A robot's wrist swings between two cheeks of its forearm. One side has the drive; this part is the bearing support on the other, and a 4 mm and a 5 mm lead must pass through its middle while the wrist turns 120° each way. The datum is the cheek's outer face. The cheek is 9 mm thick, with a 62 mm bore and four M4 threads on a 72 mm circle, in a pocket of 41 mm radius. A 6809 ball bearing (45 x 58 x 7 mm) sits in the wrist, its near face 11 mm inward from the datum. The part goes in from outside, after the wrist is in place. A loose turn of leads lies 17 mm outside the datum. The bearing carries up to 600 N across its axis. 50 a year.

The leads decide the shape more than the load does. I make a hollow stub axle with a 36 mm bore, so that the two leads lie slack in it, and chamfer both rims. What is left under the bearing is a 4.5 mm wall, and 600 N bends it with less than 1 MPa.

Going in from outside, it needs a flange: 80 mm across and 4 mm thick, it lies in the pocket well below the loose leads. Four M4 screws hold it. A 62 mm spigot fills the cheek's bore and centres the axle, then a 48 mm shoulder stops the bearing at exactly 11 mm.

Journal, spigot and bore are turned from C45 in one chucking, so they run true to each other. The journal is then ground to 45.02 mm for a light press in the bearing's inner ring, with the part on an expanding arbor in its bore, so that it stays true to the spigot.

CAD program (CadQuery, mm):

```python
"""Wrist trunnion. A hollow stub axle: its flange lies on z = 0, the spigot fills the cheek and the journal enters the bearing. stock is what a turned blank keeps on the journal's diameter for grinding; at 0 the part is drawn finished."""

import cadquery as cq

CLEAR = {3: 3.4, 4: 4.5, 5: 5.5, 6: 6.6, 8: 9, 10: 11}
LEAD_IN = 0.5
SLIP = 0.04
BEARING_PRESS = 0.02
flange_d, pilot_d, case_pcd = 80, 62, 72  # the wrist's reducer, whose flange, pilot and screw circle this part shares
WRIST_BEARING = (45, 58, 7)
FORE_GAP = 50
FORE_FLOOR = 59
WRIST_HALF = 48
WRIST_TRUNNION_BORE = 36


def turned(profile):
    """Revolves a half section of (diameter, z) about z."""
    return (
        cq.Workplane("XZ")
        .polyline([(d / 2, z) for d, z in profile])
        .close()
        .revolve(360, (0, 0), (0, 1))
    )


stock = 0

(bearing, _, width), inside, c, t = WRIST_BEARING, WRIST_TRUNNION_BORE, LEAD_IN, 4
journal, wall, tip = bearing + BEARING_PRESS + stock, FORE_FLOOR - FORE_GAP, WRIST_HALF - FORE_FLOOR - width

trunnion = turned([
    (inside + 2, t), (flange_d, t), (flange_d, 0),
    (pilot_d - SLIP, 0), (pilot_d - SLIP, c - wall), (pilot_d - SLIP - 2 * c, -wall),
    (bearing + 3, -wall), (bearing + 3, tip + width),
    (journal, tip + width), (journal, tip + c), (journal - 2 * c, tip),
    (inside + 2, tip), (inside, tip + 1), (inside, t - 1),
])
trunnion = (
    trunnion.faces(">Z")
    .workplane(origin=(0, 0, t))
    .polarArray(case_pcd / 2, 45, 360, 4)
    .hole(CLEAR[4])
)

result = trunnion
```
